Design the float for one side of a portable catamaran that weighs 11.4 kg ready to tow; 50 are needed yearly. Take x = 0 as 1 mm ahead of the bow end, and the float's long axis as the height datum. Frame clamps 32 mm wide grip a 32 mm round bar 106 mm above the axis, at x = 195 and 395 mm, and people carry the craft by the same bar.

A thruster mount, also 32 mm wide, grips a like bar 106 mm below the axis at x = 390 mm and pushes up to 50 N along it. The mount's horns reach 43.8 mm from that bar's axis towards the float. The thruster's 26 mm plug must pass between that bar and the float. The thruster, 97 mm across, lies 74 mm outboard and 113.5 mm below the axis, from x = 319 to 431 mm. Expect sun, sea water, knocks on jetties and a mooring rope at the stern.

The float needs volume, handles and toughness in one piece. Rotational moulding in UV-stabilised HDPE gives a closed hollow body with its handles at 50 a year, without a high-pressure tool. The mould parts on the middle plane, and a 6 mm vent leaves through the point. The vent lies under water when the craft is afloat, so an HDPE plug with a 14 mm head is welded into it after moulding.

The float is 677 mm long with a 4 mm wall. Its volume is estimated at nearly 10 litres, against 5.7 kg to carry, so it floats a little over half immersed.

One round rim, 32 mm thick, forms both side handles and a bow loop. Scoops from x = 164 to 434 mm leave 22 mm behind each handle for fingers, and also make room for the duct. A seat 7 mm deep crosses the lower scoop's floor. Its walls hold the thruster mount against thrust, and it opens the gap to 29 mm for the plug. The rope passes through an 11 mm hole in the point, flared towards both sides.

CAD program (FreeCAD, mm):

```python
"""Hull."""

import math
import FreeCAD as App
import Part
from FreeCAD import Vector

HULL_WALL = 4
HANDLE_R, HANDLE_Z = 16, 106
RIM_BENDS = [(17, 85, 62), (140, HANDLE_Z, 400), (446, HANDLE_Z, 200)]  # x, z, radius
RIM_END = (550, 60)
HULL_ROWS = [  # x, half width, half height, how strongly the shoulder shows
    (58, 2, 4, 0), (58.5, 10, 30, 0.3), (60, 22, 64, 0.7), (63, 39, 85, 1), (68, 53, 92, 1), (78, 62, 97, 1),
    (115, 67, 103, 1), (170, 69, 107, 1), (300, 69, 108, 1), (400, 65, 110, 0.6), (460, 59, 108, 0.2),
    (525, 50, 91, 0), (585, 38, 64, 0), (640, 24, 34, 0), (664, 16, 20, 0), (674, 11, 12, 0), (678, 7.5, 7.5, 0)]
SHOULDER = [(1, 0), (0.99, 0.2), (0.95, 0.43), (0.81, 0.61), (0.52, 0.78), (0.24, 0.94), (0, 1)]
HULL_LEN = HULL_ROWS[-1][0]
SCOOP_X, SCOOP_FLOOR, SCOOP_R = (164, 434), 68, 18
SCOOP_FLARE, SCOOP_HALF = 14, 70  # the floor falls away by this much, this far from the middle
SCOOP_EDGE_R, RIM_BLEND_R = 8, 7
SEAT_DEEP, SEAT_PLAY, SEAT_DRAFT, SEAT_R = 7, 0.7, 2, 1.5  # a seat across the lower scoop's floor takes the thrust, and lets the thruster's plug through
ROPE_X, ROPE_D, ROPE_MOUTH, ROPE_REACH = 642, 11, 19, 30
VENT_D = 6
THRUSTER_X = 319
PAD_Z = 71
MOUNT_LEN = 32
MOUNT_X, SEAT_Z = THRUSTER_X + PAD_Z, HANDLE_Z - SCOOP_FLOOR + SEAT_DEEP
X = Vector(1, 0, 0)
Y = Vector(0, 1, 0)


def corner_arc(before, corner, after, radius):
    """The arc that rounds the corner between two straight lines."""
    u, v = (before - corner).normalize(), (after - corner).normalize()
    half = u.getAngle(v) / 2
    reach = radius / math.tan(half)
    middle = corner + (u + v).normalize() * (radius / math.sin(half) - radius)
    return Part.Arc(corner + u * reach, middle, corner + v * reach)


def rounded_rectangle(center, width, height, radius):
    """A rounded rectangle that stands across Y."""
    corners = [center + Vector(i * width / 2, 0, k * height / 2) for i, k in ((-1, -1), (1, -1), (1, 1), (-1, 1))]
    arcs = [corner_arc(corners[i - 1], corners[i], corners[(i + 1) % 4], radius) for i in range(4)]
    edges = []
    for i, arc in enumerate(arcs):
        edges += [arc.toShape(), Part.makeLine(arc.EndPoint, arcs[(i + 1) % 4].StartPoint)]
    return Part.Wire(edges)


def new_edges(shape, *parts):
    """The edges of a joined or cut shape that none of its parts had."""
    old = Part.makeCompound([edge for part in parts for edge in part.Edges])
    found = []
    for edge in shape.Edges:
        middle = edge.valueAt((edge.FirstParameter + edge.LastParameter) / 2)
        if old.distToShape(Part.Vertex(middle))[0] > 0.001:
            found.append(edge)
    return found


def even_rows(rows, count):
    """Rows at even steps, on curves that pass through the given ones without overshoot."""
    steps = [math.dist(a[:3], b[:3]) ** 0.75 for a, b in zip(rows, rows[1:])]
    rates = [[(v - u) / h for u, v in zip(a, b)] for a, b, h in zip(rows, rows[1:], steps)]
    slopes = [rates[0], *([2 * p * q / (p + q) if p * q > 0 else 0 for p, q in zip(a, b)] for a, b in zip(rates, rates[1:])), rates[-1]]
    out = []
    for i in range(count):
        s, k = i * sum(steps) / (count - 1), 0
        while k < len(steps) - 1 and s > steps[k]:
            s, k = s - steps[k], k + 1
        t, h = s / steps[k], steps[k]
        out.append([(1 + 2 * t) * (1 - t) ** 2 * a + t * (1 - t) ** 2 * h * p + t * t * (3 - 2 * t) * b + t * t * (t - 1) * h * q
                    for a, b, p, q in zip(rows[k], rows[k + 1], slopes[k], slopes[k + 1])])
    return out


def hull_section(x, half_width, half_height, share):
    """Points round one section: between an ellipse and the shouldered shape."""
    turns = [math.pi / 2 * i / (len(SHOULDER) - 1) for i in range(len(SHOULDER))]
    quarter = [((1 - share) * math.cos(t) + share * y, (1 - share) * math.sin(t) + share * z) for t, (y, z) in zip(turns, SHOULDER)]
    upper = quarter[:-1] + [(-y, z) for y, z in quarter[:0:-1]]
    return [Vector(x, side * half_width * y, side * half_height * z) for side in (1, -1) for y, z in upper]


def hull_belly(inset):
    sections, wires = [hull_section(*row) for row in even_rows(HULL_ROWS, 34)], []
    for i, ring in enumerate(sections):
        before, after = sections[max(i - 1, 0)], sections[min(i + 1, len(sections) - 1)]
        points = [p + (after[j] - before[j]).cross(ring[(j + 1) % len(ring)] - ring[j - 1]).normalize() * inset for j, p in enumerate(ring)]
        if inset and i in (0, len(sections) - 1):  # the room ends flat
            points = [Vector(p.x + (-inset if i else inset), 0.6 * p.y, 0.6 * p.z) for p in ring]
        elif inset and points[0].x > HULL_LEN - 1.5 * inset:
            continue
        curve = Part.BSplineCurve()
        curve.interpolate(Points=points, PeriodicFlag=True, Parameters=[float(k) for k in range(len(points) + 1)])
        wires.append(Part.Wire([curve.toShape()]))
    return Part.makeLoft(wires, True, False, False, 8)


def hull_rim(inset):
    """The round rim that forms both side handles and the loop."""
    upper = [RIM_END, *(bend[:2] for bend in RIM_BENDS[::-1])]
    points = [Vector(x, 0, z) for x, z in upper] + [Vector(x, 0, -z) for x, z in upper[::-1]]
    radii = [bend[2] for bend in RIM_BENDS[::-1] + RIM_BENDS]
    edges, end = [], points[0]
    for before, corner, after, radius in zip(points, points[1:], points[2:], radii):
        arc = corner_arc(before, corner, after, radius)
        edges += [Part.makeLine(end, arc.StartPoint), arc.toShape()]
        end = arc.EndPoint
    edges.append(Part.makeLine(end, points[-1]))
    profile = Part.Wire([Part.makeCircle(HANDLE_R - inset, points[0], points[1] - points[0])])
    return Part.Wire(edges).makePipeShell([profile], True, False)


def hull_scoop(side, inset):
    """The hand's room under one side handle, with a crowned floor."""
    height = 2 * (HANDLE_Z - SCOOP_FLOOR)
    wires = []
    for y, grow in ((-SCOOP_HALF, SCOOP_FLARE + 1.08 * inset), (0, inset), (SCOOP_HALF, SCOOP_FLARE + 1.08 * inset)):
        wires.append(rounded_rectangle(Vector(sum(SCOOP_X) / 2, y, side * HANDLE_Z),
                                       SCOOP_X[1] - SCOOP_X[0] + 2 * grow, height + 2 * grow, SCOOP_R + grow))
    return Part.makeLoft(wires, True, False, False, 8)


def mount_seat(inset):
    """The thruster mount's horns stand in it, so that its walls take the thrust either way."""
    wires = []
    for y, grow in ((-SCOOP_HALF, SEAT_DRAFT), (0, 0), (SCOOP_HALF, SEAT_DRAFT)):
        wires.append(rounded_rectangle(Vector(MOUNT_X, y, -HANDLE_Z),
                                       MOUNT_LEN + 2 * (SEAT_PLAY + grow + inset), 2 * (SEAT_Z + inset), SEAT_R + inset))
    return Part.makeLoft(wires, True, False, False, 8)


def rope_eye(inset):
    """The hole through the point, flared toward both sides."""
    waist, mouth = ROPE_D / 2 + inset, ROPE_MOUTH / 2 + inset
    low, high = Vector(ROPE_X + mouth, -ROPE_REACH, 0), Vector(ROPE_X + mouth, ROPE_REACH, 0)
    flare = Part.Arc(low, Vector(ROPE_X + waist, 0, 0), high).toShape()
    back = Part.makePolygon([high, Vector(ROPE_X, ROPE_REACH, 0), Vector(ROPE_X, -ROPE_REACH, 0), low])
    return Part.Face(Part.Wire([flare, *back.Edges])).revolve(Vector(ROPE_X, 0, 0), Y, 360)


def hull_body(inset=0):
    """The hull as one solid, or with an inset the room inside it."""
    body, rim, eye, seat = hull_belly(inset), hull_rim(inset), rope_eye(inset), mount_seat(inset)
    scoops = [hull_scoop(side, inset) for side in (1, -1)]
    for scoop in scoops:
        scooped = body.cut(scoop)
        body = scooped.makeFillet(SCOOP_EDGE_R - inset, new_edges(scooped, body, scoop))
    body = body.cut(seat)
    rimmed = body.fuse(rim).removeSplitter()
    body = rimmed.makeFillet(RIM_BLEND_R + inset, new_edges(rimmed, body, rim))
    return body.cut(eye)


outside, room = hull_body(), hull_body(HULL_WALL)
hull = outside.cut(room)
hull = hull.cut(Part.makeCylinder(VENT_D / 2, 2 * HULL_WALL, Vector(HULL_LEN, 0, 0), -X))  # mould vent

result = hull
Part.show(result)
```
